- Back and both sides of an outdoor wall box for a plug-in electricity meter. Heights count from the box's lower end, depths back from the covers' front face, x from the centre.
- Wall: four M6 screws at x ±120, heights 40 and 480. The back face lies 108 deep and must stay off the wet wall.
- Top: a cap, 305 wide inside, slips over. Its roof's underside is at 506.5, with 1.5 mm inside bends. A bottom wall fits inside, its underside at 6.
- Front: covers 303 wide outside and 300 inside slip over the edges; their flanges end 16 deep.
- Inside: a meter bridge has two 4.2 mm locating holes at x ±111, height 381.
- Conduits: 28.2 mm through the back at x 0, height 42; 34.9 mm through each side at height 46, 70 deep. Unused ones stay shut.
- Fitters push the meter with 445 N. Rain. At most 3.5 kg.
- 4,000 a year.

Back and sides are one sheet, so no seam lies at the rear corners. It is 1.5 mm galvanised steel, turret punched, bent on a brake and powder coated. About 0.256 m² x 1.5 mm x 7.85 gives 3.0 kg; 2 mm sheet would weigh 4.0 kg and break the limit.

The sides step in from 305 to 298 mm between 34 and 26 deep, behind the covers' flanges. The 303 mm covers then slip on with 1 mm each side; over straight sides they would have to be 310 mm wide.

Wall bosses 3.2 mm high keep the back off the wall. Four have 7 mm holes for the M6 screws; a fifth, at the top centre, is plain.

The conduit openings are half-sheared discs, pushed 0.8 mm inward, which stay shut until someone knocks them out. Two 4 mm pegs made the same way locate the meter bridge for welding.

The sheet ends at 505, 1.5 mm below the roof, to clear the cap's inside bends.

The part in FreeCAD (millimetres):

```python
"""Body, lying on its back: x from the centre, y is the brief's height, z counts forward from the back face (108 less the brief's depth)."""

import math

import FreeCAD as App
import Part
from FreeCAD import Vector

HEIGHT, WIDTH, BACK = 508, 305, 108
T, R = 1.5, 1.5  # 16 gauge sheet, inner bend radius
MOUTH, JOGGLE = 298, (2, 26, 34)  # the sides step in under the covers
FLOOR = 6
WALL_X, WALL_Z, WALL_HOLE = 120, (40, 480), 7
BOSS_D, BOSS_H = 12, 3.2
KO_Z, KO_SIDE_Z, KO_Y, KO_H = 42, 46, 70, 0.8  # conduit knockouts, NEMA 250 trade sizes 3/4 (back) and 1 (sides)
KO_BACK = 28.2
KO_SIDE = 34.9
METER_Z = 381
PILOT_X = 111
PEG_D = 4
UP = Vector(0, 0, 1)


def both_sides(points):
    return [(-x, z) for x, z in points[::-1]] + points


def bent_line(points, r, d):
    """Edges of a polyline in XZ with its corners rounded to r, then shifted sideways by d."""
    def shift(point, along):
        return point + along.cross(Vector(0, 1, 0)) * d

    edges = []
    start = shift(points[0], (points[1] - points[0]).normalize())
    for before, corner, after in zip(points, points[1:], points[2:]):
        u = (corner - before).normalize()
        v = (after - corner).normalize()
        tangent = r * math.tan(u.getAngle(v) / 2)
        middle = corner + (v - u).normalize() * (math.hypot(r, tangent) - r)
        a = shift(corner - u * tangent, u)
        m = shift(middle, (u + v).normalize())
        b = shift(corner + v * tangent, v)
        edges += [Part.makeLine(start, a), Part.Arc(a, m, b).toShape()]
        start = b
    end = shift(points[-1], (points[-1] - points[-2]).normalize())
    return edges + [Part.makeLine(start, end)]


def strip(points, width, t=T, r=R):
    """Sheet bent along a centre line in XZ, centred on y."""
    line = [Vector(x, -width / 2, z) for x, z in points]
    one = bent_line(line, r + t / 2, t / 2)
    other = bent_line(line, r + t / 2, -t / 2)
    first, last = (Part.makeLine(one[i].Vertexes[i].Point, other[i].Vertexes[i].Point) for i in (0, -1))
    profile = Part.Wire(one + [last] + other[::-1] + [first])
    return Part.Face(profile).extrude(Vector(0, width, 0))


def pins(places, d, low, high, up=UP):
    return [Part.makeCylinder(d / 2, high - low, p + up * low, up) for p in places]


def emboss(body, places, d, h):
    """Bosses pressed down out of a plate on z = 0."""
    bosses, hollows = (
        [Part.makeCone(d / 2, d / 2 + h, h, p + Vector(0, 0, z - h)) for p in places]
        for z in (0, T)
    )
    return body.multiFuse(bosses).removeSplitter().cut(hollows)


def half_shear(body, places, d, h, t=T, up=UP):
    """Discs pushed up part way through the sheet: knockouts and pegs."""
    body = body.multiFuse(pins(places, d, t, t + h, up)).removeSplitter()
    return body.cut(pins(places, d, 0, h, up))


WALL_HOLES = [Vector(x, z, 0) for x in (-WALL_X, WALL_X) for z in WALL_Z]
PILOTS = [Vector(-PILOT_X, METER_Z, 0), Vector(PILOT_X, METER_Z, 0)]

side, mouth, top = (WIDTH - T) / 2, (MOUTH - T) / 2, HEIGHT - T - R
edge, step_in, step_out = (BACK - y for y in JOGGLE)
shell = strip(both_sides([(side, T / 2), (side, step_out), (mouth, step_in), (mouth, edge)]), top - FLOOR)

body = shell.translated(Vector(0, (top + FLOOR) / 2, 0))
body = emboss(body, WALL_HOLES + [Vector(0, WALL_Z[1], 0)], BOSS_D, BOSS_H)
body = body.cut(pins(WALL_HOLES, WALL_HOLE, -BOSS_H, 0))
body = half_shear(body, [Vector(0, KO_Z, 0)], KO_BACK, KO_H)
body = half_shear(body, PILOTS, PEG_D, KO_H)
for s in (-1, 1):
    place = Vector(s * WIDTH / 2, KO_SIDE_Z, BACK - KO_Y)
    body = half_shear(body, [place], KO_SIDE, KO_H, up=Vector(-s, 0, 0))

result = body
Part.show(result)
```
